A fluid coupling's shell turns with the impeller at 2,900 rpm and keeps oil round the runner. Sizes in mm from the impeller's flange, toward the pump.

- Impeller: flange 154 across, with a centring register of radius 63.48, 3 long, and eight M5 screws on radius 70 that reach 8 past the flange.
- Runner: radius 61.5, from 5 to 24, on separate bearings; no contact. Its pockets span radius 28 to 57.5.
- A fixed tube, 18 outside and 32.25 off the axis, brings oil from the pump side and ends at 28. It brings more than is needed; the surplus must spill.
- The shell keeps the pockets a good half full.
- At a stall 2.4 kW heats the oil. Enough must be exchanged to keep it within 30 K of the sump. PFPE oil: 1.87 kg/L, 1 kJ/kg K.
- An oil trough limits the room to radius 84 and a depth of 39.
- 800 a year.

The shell's open eye sets the fill. Spinning oil lies against the rim, and whatever comes further in than radius 43.5 mm spills out. That fills (57.5² − 43.5²) / (57.5² − 28²) = 56% of the pockets' section. The feed tube passes the eye's edge with 2.25 mm to spare.

Six 1 mm holes through the rim renew the hot oil. It leaves at 304 × √(0.0635² − 0.0435²) = 14 m/s; with a flow factor of 0.75 that is about 3 L/min. 2.4 kW then warms it by some 26 K, an estimate still to be tested.

The room inside leaves the runner 2 mm round its rim and 5 mm behind. The wall is 4 mm thick: the oil's 0.18 MPa stresses it to 0.18 × 63.5 / 4 = 3 MPa.

I choose A356, gravity die cast and turned. Face, bore and inside are cut in one holding, so the shell runs true on the impeller's register. Its 10 mm flange has eight M5 threads, two diameters deep.

The part in CadQuery (millimetres):

```python
"""Coupling shell. z = 0 is the end of the impeller's register, 3 mm from its flange; the pump lies toward -z."""

import cadquery as cq

M5 = (5, 0.8)
COUPLING_GAP = 2
SHELL_GAP = 5
CIRCUIT_OUT = 57.5
SHELL_EYE_R = 43.5
EYE_FLARE = 2
BOWL_DEPTH, BOWL_R, BOWL_WALL = 15, 13, 4
COUPLING_R = 77
SHELL_FLANGE_T = 10
REGISTER_H = 3
COUPLING_SCREW_R = 70
BLEEDS, BLEED_D = 6, 1
SHELL_R = CIRCUIT_OUT + BOWL_WALL + COUPLING_GAP


def shell_section():
    back, flange, outer = -COUPLING_GAP - SHELL_GAP - BOWL_DEPTH - BOWL_WALL, REGISTER_H - SHELL_FLANGE_T, SHELL_R + BOWL_WALL
    inner_r = BOWL_R - BOWL_WALL
    return (
        cq.Workplane("XZ")
        .moveTo(SHELL_EYE_R, back - BOWL_WALL)
        .lineTo(outer - BOWL_R, back - BOWL_WALL)
        .tangentArcPoint((outer, back - BOWL_WALL + BOWL_R), relative=False)
        .lineTo(outer, flange - 1)
        .tangentArcPoint((outer + 1, flange), relative=False)
        .lineTo(COUPLING_R, flange)
        .lineTo(COUPLING_R, REGISTER_H)
        .lineTo(SHELL_R + 0.5, REGISTER_H)
        .lineTo(SHELL_R, REGISTER_H - 0.5)
        .lineTo(SHELL_R, back + inner_r)
        .tangentArcPoint((SHELL_R - inner_r, back), relative=False)
        .lineTo(SHELL_EYE_R + EYE_FLARE, back)
        .close()
    )


shell = shell_section().revolve(360, (0, 0, 0), (0, 1, 0))

screws = (
    cq.Workplane("XY", origin=(0, 0, REGISTER_H))
    .polarArray(COUPLING_SCREW_R, 0, 360, 8)
    .circle(M5[0] / 2)
    .extrude(-SHELL_FLANGE_T)
)
shell = shell.cut(screws)

# hot oil leaves here, and the feed tube makes it up
bleed = (
    cq.Workplane("YZ", origin=(SHELL_R + BOWL_WALL, 0, -SHELL_FLANGE_T))
    .circle(BLEED_D / 2)
    .extrude(-(BOWL_WALL + 1))
)
for k in range(BLEEDS):
    shell = shell.cut(bleed.rotate((0, 0, 0), (0, 0, 1), 22.5 + 360 * k / BLEEDS))

result = shell
```
